Each foot of a shuffling toy robot stands on two undriven wheels, front and rear. The rear one may roll one way only; a pawl sees to that. I want one wheel for all four places, 800,000 a year.

Datum: the axle's axis, z outward from the foot's middle plane. The axle is fixed, 2 mm across, with a 4 mm head whose inner face is at z = 14.8. The housing's axle boss is 4.3 mm across and ends at z = 6.85; round it the housing is hollow. The housing's rim ends at z = 6.6; toward the toe a wing of it goes on to z = 9.4, where it stands 10.4 mm from the axle's axis. The pawl lies in that hollow from z = 4.1 to 6.8. It pivots 7.5 mm from the axle and falls by its own weight until its tip is about 3.7 mm from the axle's axis.

The axle stands 11 mm above the floor. The leg leaves at least 11.5 mm of radius above the axle and 11.7 mm toward the toe, out to z = 16.4. A wheel carries up to 2 N on smooth hard floors, dry and without upkeep.

Acetal runs on a steel axle without upkeep, and moulding forms tread, hub and ratchet in one shot. Giving every wheel the ratchet costs the front ones nothing in function and keeps to one shape.

The tread is 22 mm across and 5 wide, with 60 shallow ribs. On a smooth hard floor these add no grip: a locked wheel holds there only by acetal's friction, about 0.2 of its load. Its draft makes it widest at the outer edge, so the foot stands on its widest base. A cone closes the inner side. The outer side is hollow, which keeps web and rim near 1.3 to 1.9 mm, but for 2.3 mm under the ribs where the cone meets the tread.

The hub has a 2.15 mm bore and runs between boss and axle head with 0.3 mm of end play.

The ratchet is a sleeve 2.9 mm long that reaches into the housing, round the boss, to meet the pawl. It has 12 saw teeth, 0.8 mm high. So few teeth leave each one deep enough for a pawl that only falls by its weight. The price is up to 5.8 mm of rolling back before a tooth catches.

The part in CadQuery (millimetres):

```python
"""Foot wheel. Ribbed tread, a cone on the inner side, and ratchet teeth that reach into the housing."""

import math
import cadquery as cq

PIN_DRAFT = 0.6
PLAY = 0.15  # on the axle's diameter, and between hub and axle head
LEAD = 0.3
AXLE_D = 2
WHEEL_R = 11
WHEEL_IN = 7
TREAD_IN = 11
WHEEL_OUT = 16
WHEEL_RIBS = 60
RATCHET_TEETH = 12
RATCHET_ROOT = 3.5
RATCHET_TIP = 4.3
AXLE_HEAD = (4, 14.8, 15.9)  # diameter, from, to


def polar(radius, angle):
    return (radius * math.cos(math.radians(angle)), radius * math.sin(math.radians(angle)))


def lean(height, draft):
    return abs(height) * math.tan(math.radians(draft))


def outline(corners, inset):
    """The corners of the outline, moved inward by inset."""
    spots = [cq.Vector(x, y, 0) for x, y in corners]
    ways = [(b - a).normalized() for a, b in zip(spots, spots[1:] + spots[:1])]
    return [p + cq.Vector(-a.y - b.y, a.x + b.x, 0) * (inset / (1 + a.dot(b))) for p, a, b in zip(spots, ways[-1:] + ways, ways)]


def lathed(profile):
    """A solid of revolution about z through the points (radius, z)."""
    return cq.Workplane("XZ").polyline(profile).close().revolve(360, (0, 0), (0, 1))


ribs = [polar(WHEEL_R - drop, 360 / WHEEL_RIBS * (k + share)) for k in range(WHEEL_RIBS) for drop, share in ((0.35, -0.5), (0, -0.22), (0, 0.22))]
saw = [polar(r, 360 / RATCHET_TEETH * (k + share)) for k in range(RATCHET_TEETH) for r, share in ((RATCHET_ROOT, 0), (RATCHET_ROOT, 0.12), (RATCHET_TIP, 0.86), (RATCHET_TIP, 1))]
hub_end = AXLE_HEAD[1] - PLAY
bore_r = (AXLE_D + PLAY) / 2

# widest at its outer edge, for the widest stance
tread = (
    cq.Workplane("XY", origin=(0, 0, WHEEL_OUT))
    .polyline(ribs)
    .close()
    .workplane(offset=TREAD_IN - WHEEL_OUT)
    .polyline(outline(ribs, lean(WHEEL_OUT - TREAD_IN, PIN_DRAFT)))
    .close()
    .loft(ruled=True)
)
cone = lathed([(0, WHEEL_IN), (8.4, WHEEL_IN), (10.1, TREAD_IN), (0, TREAD_IN)])
hollow = lathed([(2.5, WHEEL_IN + 1.3), (7.5, WHEEL_IN + 1.3), (9.1, TREAD_IN + 1), (9.3, WHEEL_OUT), (0, WHEEL_OUT), (0, hub_end), (2.35, hub_end)])
ratchet = cq.Workplane("XY", origin=(0, 0, WHEEL_IN)).polyline(saw).close().circle(2.35).extrude(-2.9)
socket = lathed([(0, hub_end), (bore_r + LEAD, hub_end), (bore_r, hub_end - LEAD), (bore_r, WHEEL_IN - 1), (0, WHEEL_IN - 1)])

result = tread.union(cone).cut(hollow).union(ratchet).cut(socket)
```
